The floor of a robot's electronics box, which also carries the column for shelves and screen. Datum: centre of its underside, y to the rear, mm.

- It rests on six posts, M8, at (±160,−100), (±110.75,80), (±92.75,188).
- Column: 90 × 40, standing at (0,−116); its foot takes M4 at (±30,−75), (±30,35). 360 N down and, with its two shelves laden, 45 N·m that tilts it to the rear.
- Shelf posts above: M4 at (±178,±128), (±112,193).
- Surrounding wall: inside 384 × 414, corner radius 49, true to ±1; its clips take M4 screws from above at (±180,−70), (±180,90).
- Fan at (108,150): four M4, 50 apart; it draws air from below.
- Loudspeakers at (±105,−168): M3, 94 apart along x; they sound downward.
- Electronics, M3: 70 × 144 round (−112,44), 92 × 62 round (0,125), 100 × 70 round (118,25).
- Cable passage: 30 across at (85,−60), for a grommet of 24 bore and twelve cables, one of 8 mm and the others of 2.5 to 4 mm.
- No opening may admit a finger.
- 500 a year.

Many screws from above and a heavy column decide this part. I choose flat mild steel S235, 4 mm thick, laser-cut. It takes the M3 and M4 threads directly, so nothing needs a nut underneath, and it is about three times as stiff as aluminium of that thickness.

The column stands between the two front posts, 320 mm apart. Taken as a strip 200 mm wide, the floor sees 360 × 320 / 4 = 29 N·m on 200 × 4² / 6 = 533 mm³, or 54 MPa. That is under a quarter of the yield strength.

Laden shelves tilt the column to the rear. If the foot takes all 45 N·m, its rear screws, 151 mm behind the column's middle, press with 45 / 0.151 = 298 N, and only 62 N stay under the column. Even with all 298 N midway between the posts at y = 80, 221.5 mm apart, the floor sees 298 × 221.5 / 4 = 17 N·m there, so the 54 MPa remain the worst.

The outline is 381 × 411 mm with corners of 47.5 mm. It keeps 1.5 mm from the wall all round, more than the wall's error of 1 mm.

Air and sound pass through slots only 5 mm wide, which stop a finger: five of 40 mm under the fan, seven of 28 mm under each loudspeaker. The cable passage does not stop one: the cables fill only a third of the grommet's 24 mm bore, and a finger can push in beside them. A foam plug 24 mm across, slit for the cables, must be added to close it. The supporting posts, shelf posts and column foot get clearance holes, since their screws pass through.

CAD program (CadQuery, mm):

```python
"""Box floor."""

import cadquery as cq

SIDES = (1, -1)  # left, right
CLEAR = {2: 2.4, 3: 3.4, 4: 4.5, 5: 5.5, 6: 6.6, 8: 9, 12: 13}  # clearance holes
POSTS = [(side * 160, -100) for side in SIDES]
HARNESS = (85, -60)
GROMMET_D = 30
ARM_X = 112
ARM_W = 27.5
ROCKER_W = 25
ROCKER_Y = 80
ROCKER_X = ARM_X - ARM_W / 2 + ROCKER_W / 2
LIFT_Y = 188
BLOCK_POST = -18
BOX_W = 390
BOX_L = 420
BOX_R = 52
WALL_T = 3
FLOOR_T, BOX_PLAY = 4, 1.5  # thickness, and the gap to the surrounding wall, which is true to +-1
BOX_POSTS = [(side * x, y) for x, y in ((178, -128), (178, 128), (112, 193)) for side in SIDES]
CLIP_HOLE = 12
CLIP_YS = (-70, 90)
COMPUTER_AT = (-112, 44)
COMPUTER_HOLES = (70, 144)
PLAYER_AT = (0, 125)
PLAYER_HOLES = (92, 62)
SPEAKER_AT = (105, -168)
SPEAKER_PITCH = 94
FAN_AT = (108, 150)
CONTROL_BOARD_AT = (118, 25)
CONTROL_BOARD_HOLES = (100, 70)
BRACKET_X = 30
FOOT_SCREW_YS = (-75, 35)
FAN_P = 50  # pitch of the four screw holes


def grid(middle, pitch):
    """The four holes of a rectangular pattern."""
    return [(middle[0] + i * pitch[0] / 2, middle[1] + j * pitch[1] / 2) for j in SIDES for i in SIDES]


ROCKER_POSTS = [(side * ROCKER_X, ROCKER_Y) for side in SIDES]
LIFT_POSTS = [(side * (ROCKER_X + BLOCK_POST), LIFT_Y) for side in SIDES]
GAP_POSTS = POSTS + ROCKER_POSTS + LIFT_POSTS
CLIP_BOLTS = [(side * (BOX_W / 2 - WALL_T - CLIP_HOLE), y) for side in SIDES for y in CLIP_YS]
SPEAKER_BOLTS = [(side * SPEAKER_AT[0] + end * SPEAKER_PITCH / 2, SPEAKER_AT[1]) for side in SIDES for end in SIDES]
FOOT_BOLTS = [(side * BRACKET_X, y) for y in FOOT_SCREW_YS for side in SIDES]

inset = WALL_T + BOX_PLAY
floor = (
    cq.Workplane("XY")
    .box(BOX_W - 2 * inset, BOX_L - 2 * inset, FLOOR_T, centered=(True, True, False))
    .edges("|Z")
    .fillet(BOX_R - inset)
    # the fan's intake
    .faces(">Z")
    .workplane(origin=(0, 0, 0))
    .pushPoints([(FAN_AT[0] + 9 * i, FAN_AT[1]) for i in range(-2, 3)])
    .slot2D(40, 5, 90)
    .cutThruAll()
    # the sound leaves downward
    .faces(">Z")
    .workplane(origin=(0, 0, 0))
    .pushPoints([(side * SPEAKER_AT[0] + 10 * i, SPEAKER_AT[1]) for side in SIDES for i in range(-3, 4)])
    .slot2D(28, 5, 90)
    .cutThruAll()
)
for d, holes in ((CLEAR[8], GAP_POSTS), (CLEAR[4], BOX_POSTS + FOOT_BOLTS), (GROMMET_D, [HARNESS]), (4, CLIP_BOLTS + grid(FAN_AT, (FAN_P, FAN_P))),
                 (3, SPEAKER_BOLTS + grid(COMPUTER_AT, COMPUTER_HOLES) + grid(PLAYER_AT, PLAYER_HOLES) + grid(CONTROL_BOARD_AT, CONTROL_BOARD_HOLES))):
    floor = floor.faces(">Z").workplane(origin=(0, 0, 0)).pushPoints(holes).hole(d)

result = floor
```
